- Datum: centre of the metal body's top face, z up. The body has a 37.6 × 17.6 mm rebate, 0.9 deep, and below it, beside the motor's pocket, a bay 17.2 wide from x −0.3 to 18.6, its +x corners blocked by 5.6 mm each way; the top case, 38.4 × 18.4 inside, bears down at z 1.7.
- Job: floor of a servo's gear train, carrying motor, angle sensor and lower gear seats.
- x −10.2: motor face at z −0.7, pilot 6 × 0.9, M1.6 screws at y ±5.5. Its 3.5 mm pinion, z 1.5 to 3.4, meshes toward +x with a 15.7 mm wheel centred at x −1.2. Above it stands a 1.5 mm pin from z 4.7, inside a turning gear hollowed 8 mm wide up to z 7.
- x −1.2: bush 6.5 × 1.9, from z 0; 290 N.
- x 9.6: bearing 11 × 4, from z −2.4; 305 N. Potentiometer face at z −6.2, pilot 5, two 1.7 mm screws 14.2 apart.
- Case screws, 2 mm: ±17.3, ±7.2.
- Seats within 0.055 mm of the bush's.
- −10 to 60 °C around the servo; the motor's pocket may reach 85 °C before the controller cuts back. Greased; 50,000 yearly.

The hard part is a pin that must stand over a turning pinion. A turret does it: a half-round leg, 7.4 mm across, open from 0.7 mm past the axis on the side where the wheel reaches in. It carries a small boss whose roof clears the pinion by 0.4 mm.

The deck is moulded in PA6-GF30. The pinion's chamber widens downward by 3° a side, so a core pin from below forms it and shuts off the window too, without a side slide. The seats of bush, bearing and pin all open upward, so one mould half forms them, which helps to hold their spacing.

The plate is 1.7 mm thick. A 9.4 mm wide spine, 0.7 mm deep, joins the seats of motor, bush and bearing underneath, with ribs out to the rim. Lead-in and chamfer leave 1.4 mm of the recess to carry the bush, which presses on the nylon with 290/(6.5 × 1.4) = 32 MPa. A drafted cup, 14 mm across, holds the bearing between six crush ribs, and the potentiometer's seat hangs below it.

The part in CadQuery (millimetres):

```python
"""Gear deck. Origin: the middle of the face that lies on the metal body. Heights such as POT_Z count from the servo's underside, 23.5 below that face."""

import math
import cadquery as cq

BODY_L, BODY_W, BODY_R = 40, 20, 1.2
UPPER_JOINT = 23.5
GASKET_CORD = 0.8
STEP_L, STEP_W, STEP_R = BODY_L - 2 * GASKET_CORD, BODY_W - 2 * GASKET_CORD, BODY_R - GASKET_CORD
REBATE_L = 37.6
REBATE_W = 17.6
SPIGOT_PLAY, SPIGOT_WALL = 0.25, 0.9
DECK_PLAY = 0.1  # of the deck in the top case's skirt
SCREW_X, SCREW_Y = 17.3, 7.2  # case screws
SCREWS = [(sx * SCREW_X, sy * SCREW_Y) for sx in (-1, 1) for sy in (-1, 1)]
SCREW_HOLE = 2.2
DRAFT = 1
OUTPUT_X = 9.6
FINE_MODULE, OUTPUT_MODULE = 0.3, 0.4
MOTOR_PINION, FIRST_WHEEL = 9, 51  # teeth
FIRST_PINION, SECOND_WHEEL = 11, 49
THIRD_PINION, OUTPUT_WHEEL = 12, 42
MIDDLE_X = OUTPUT_X - OUTPUT_MODULE * (OUTPUT_WHEEL + THIRD_PINION) / 2
OUTER_X = MIDDLE_X - FINE_MODULE * (SECOND_WHEEL + FIRST_PINION) / 2
MOTOR_X = MIDDLE_X - FINE_MODULE * (FIRST_WHEEL + MOTOR_PINION) / 2
MIDDLE_PIN_Z = 23.5
OUTER_PIN_D, OUTER_PIN_Z = 1.5, 28.2  # needle rollers to DIN 5402
DECK_BUSH_SEAT = 6.5  # its cored hole
BUSH_WALL = 1.4
EDGE, LEAD_IN = 0.15, 0.3  # lead-in of the bush's seat; chamfer round the top of the plate
BEARING_D, BEARING_Z, BEARING_RELIEF = 11, 21.1, 8.4  # relief: the diameter to which its seat's floor clears the inner ring
RELIEF_H = 0.15
SEAT_PLAY, CRUSH, CRUSH_RIBS, CRUSH_RIB_R = 0.04, 0.09, 6, 0.5  # crush ribs hold the outer rings
DECK_T, DECK_SPIGOT = 1.7, 0.7
DECK_TOP, MOTOR_FACE = UPPER_JOINT + DECK_T, UPPER_JOINT - DECK_SPIGOT
TURRET_D, TURRET_LEG_TOP, TURRET_OPEN = 7.4, 29.6, 0.7
TURRET_CHAMBER_D, TURRET_BOSS_D, TURRET_ROOF, TURRET_TOP, TURRET_TAPER = 4.3, 4.2, 27.3, 30.4, 3
SPINE_W, DECK_RIB_W, CUP_D, CUP_FLOOR = 9.4, 1, 14, 1.1
SMALL_BOSS_D, GATE_AT, GATE_PAD_D = 3.6, (4.2, -3.6), 2
ROOM_DRAFT = 0.5
SCREW_BOSS_D = 4
MOTOR_PILOT_D = 6
MOTOR_PILOT_H = 1
PILOT_PLAY = 0.03
MOTOR_SCREW_Y = 5.5
MOTOR_SCREW_HOLE = 1.8
POT_Z = 17.3
POT_PILOT_D = 5
POT_SCREW_X = 7.1
POT_SCREW_L = 5
POT_SCREW_PILOT = 1.35


def level(z, x=0):
    """The horizontal plane at height z, with its origin at x."""
    return cq.Workplane("XY", origin=(x, 0, z - UPPER_JOINT))


def spigot():
    """The rim that enters the rebate of the metal body, broken at the screws."""
    length, width = REBATE_L - SPIGOT_PLAY, REBATE_W - SPIGOT_PLAY
    breaks = (
        level(UPPER_JOINT)
        .pushPoints(SCREWS)
        .rect(SCREW_BOSS_D - 0.8, SCREW_BOSS_D - 0.8)
        .extrude(-DECK_SPIGOT)
    )
    return (
        level(UPPER_JOINT)
        .rect(length, width)
        .rect(length - 2 * SPIGOT_WALL, width - 2 * SPIGOT_WALL)
        .extrude(-DECK_SPIGOT)
        .cut(breaks)
    )


def mouthed_hole(d, depth, lead=0.3):
    """A cored hole that runs up from z = 0, with a lead-in at its mouth."""
    return (
        cq.Workplane("XZ")
        .polyline([(0, 0), (d / 2 + lead, 0), (d / 2, lead), (d / 2, depth), (0, depth)])
        .close()
        .revolve(360, (0, 0), (0, 1))
    )


def bearing_seat(depth):
    """A cored seat that runs up from z = 0, with crush ribs, and a floor that only the outer ring touches."""
    ribs = (
        cq.Workplane("XY", origin=(0, 0, 0.5))
        .polarArray((BEARING_D - CRUSH) / 2 + CRUSH_RIB_R, 0, 360, CRUSH_RIBS)
        .circle(CRUSH_RIB_R)
        .extrude(depth - 0.5)
    )
    relief = cq.Workplane("XY", origin=(0, 0, depth)).circle(BEARING_RELIEF / 2).extrude(RELIEF_H)
    return mouthed_hole(BEARING_D + SEAT_PLAY, depth).cut(ribs).union(relief)


def from_above(hole, x, z):
    """Turns a hole over, so that it runs down from height z at x."""
    return hole.rotate((0, 0, 0), (1, 0, 0), 180).translate((x, 0, z - UPPER_JOINT))


def chamber_outline(z, r):
    """Half a circle and half an octagon round it."""
    t = r * math.tan(math.radians(22.5))
    return (
        level(z, OUTER_X)
        .moveTo(0, r)
        .threePointArc((-r, 0), (0, -r))
        .polyline([(t, -r), (r, -t), (r, t), (t, r)], includeCurrent=True)
        .close()
        .val()
    )


def turret_chamber():
    """The tapered room for the motor pinion, from the deck's underside to the turret's roof; flats face the window, where the mould shuts off."""
    r = TURRET_CHAMBER_D / 2
    spread = (TURRET_ROOF - UPPER_JOINT) * math.tan(math.radians(TURRET_TAPER))
    outlines = [chamber_outline(UPPER_JOINT, r + spread), chamber_outline(TURRET_ROOF, r)]
    return cq.Workplane(obj=cq.Solid.makeLoft(outlines, True))


deck = (
    cq.Workplane("XY")
    .box(STEP_L - DECK_PLAY, STEP_W - DECK_PLAY, DECK_T, centered=(True, True, False))
    .edges("|Z")
    .fillet(STEP_R)
    .faces(">Z")
    .edges()
    .chamfer(LEAD_IN)
)

# underside: spigot, ribs, and a spine that joins the seats of motor, bush and bearing
spine = (
    level(UPPER_JOINT, (MOTOR_X + OUTPUT_X) / 2)
    .slot2D(OUTPUT_X - MOTOR_X + SPINE_W, SPINE_W)
    .extrude(-DECK_SPIGOT)
)
motor_bosses = (
    level(UPPER_JOINT, MOTOR_X)
    .slot2D(2 * MOTOR_SCREW_Y + SMALL_BOSS_D, SMALL_BOSS_D, 90)
    .extrude(-DECK_SPIGOT)
)
cross_ribs = (
    level(UPPER_JOINT)
    .pushPoints([(MOTOR_X, 0), (MIDDLE_X, 0), (OUTPUT_X, 0)])
    .rect(DECK_RIB_W, REBATE_W - SPIGOT_WALL)
    .extrude(-DECK_SPIGOT)
)
long_rib = level(UPPER_JOINT).rect(REBATE_L - SPIGOT_WALL, DECK_RIB_W).extrude(-DECK_SPIGOT)
deck = deck.union(spigot()).union(spine).union(motor_bosses).union(cross_ribs).union(long_rib)

# cup of the lower bearing; under it the potentiometer's seat and bosses, and a pad for the gate
cup = (
    level(UPPER_JOINT, OUTPUT_X)
    .circle(CUP_D / 2)
    .extrude(BEARING_Z - CUP_FLOOR - UPPER_JOINT, taper=DRAFT)
)
pot_depth = POT_Z - UPPER_JOINT
pot_seat = (
    level(UPPER_JOINT, OUTPUT_X)
    .circle(POT_PILOT_D / 2 + BUSH_WALL)
    .extrude(pot_depth, taper=ROOM_DRAFT)
)
pot_bosses = (
    level(UPPER_JOINT, OUTPUT_X)
    .pushPoints([(-POT_SCREW_X, 0), (POT_SCREW_X, 0)])
    .circle(SMALL_BOSS_D / 2)
    .extrude(pot_depth, taper=ROOM_DRAFT)
)
pot_web = (
    level(UPPER_JOINT, OUTPUT_X)
    .rect(2 * POT_SCREW_X, 2 * DECK_RIB_W)
    .extrude(pot_depth, taper=ROOM_DRAFT)
)
gate_pad = (
    level(UPPER_JOINT)
    .pushPoints([GATE_AT])
    .circle(GATE_PAD_D / 2)
    .extrude(pot_depth, taper=ROOM_DRAFT)
)
deck = deck.union(cup).union(pot_seat).union(pot_bosses).union(pot_web).union(gate_pad)

# turret: a half-round leg carries the boss of the outer pin over the motor pinion
leg_side = (
    level(DECK_TOP, OUTER_X + TURRET_OPEN - TURRET_D)
    .rect(2 * TURRET_D, 2 * TURRET_D)
    .extrude(TURRET_LEG_TOP - DECK_TOP, taper=DRAFT)
)
leg = (
    level(DECK_TOP, OUTER_X)
    .circle(TURRET_D / 2)
    .extrude(TURRET_LEG_TOP - DECK_TOP, taper=DRAFT)
    .intersect(leg_side)
)
pin_boss = (
    level(TURRET_ROOF, OUTER_X)
    .circle(TURRET_BOSS_D / 2)
    .extrude(TURRET_TOP - TURRET_ROOF, taper=DRAFT)
)
deck = deck.union(leg).union(pin_boss).cut(turret_chamber())

# holes
motor_pilot = mouthed_hole(MOTOR_PILOT_D + PILOT_PLAY, MOTOR_PILOT_H)
deck = deck.cut(motor_pilot.translate((MOTOR_X, 0, MOTOR_FACE - UPPER_JOINT)))
pot_pilot = mouthed_hole(POT_PILOT_D + 0.06, BEARING_Z - POT_Z)
deck = deck.cut(pot_pilot.translate((OUTPUT_X, 0, POT_Z - UPPER_JOINT)))
for x in (OUTPUT_X - POT_SCREW_X, OUTPUT_X + POT_SCREW_X):
    pot_screw = mouthed_hole(POT_SCREW_PILOT, POT_SCREW_L, 0.2)
    deck = deck.cut(pot_screw.translate((x, 0, POT_Z - UPPER_JOINT)))
case_screws = (
    level(MOTOR_FACE)
    .pushPoints(SCREWS)
    .circle(SCREW_HOLE / 2)
    .extrude(DECK_TOP - MOTOR_FACE)
)
motor_screws = (
    level(MOTOR_FACE)
    .pushPoints([(MOTOR_X, MOTOR_SCREW_Y), (MOTOR_X, -MOTOR_SCREW_Y)])
    .circle(MOTOR_SCREW_HOLE / 2)
    .extrude(DECK_TOP - MOTOR_FACE)
)
deck = deck.cut(case_screws).cut(motor_screws)
deck = deck.cut(from_above(bearing_seat(DECK_TOP - BEARING_Z), OUTPUT_X, DECK_TOP))
deck = deck.cut(from_above(mouthed_hole(DECK_BUSH_SEAT, DECK_TOP - MIDDLE_PIN_Z, EDGE), MIDDLE_X, DECK_TOP))
deck = deck.cut(from_above(mouthed_hole(OUTER_PIN_D, TURRET_TOP - OUTER_PIN_Z), OUTER_X, TURRET_TOP))

result = deck
```
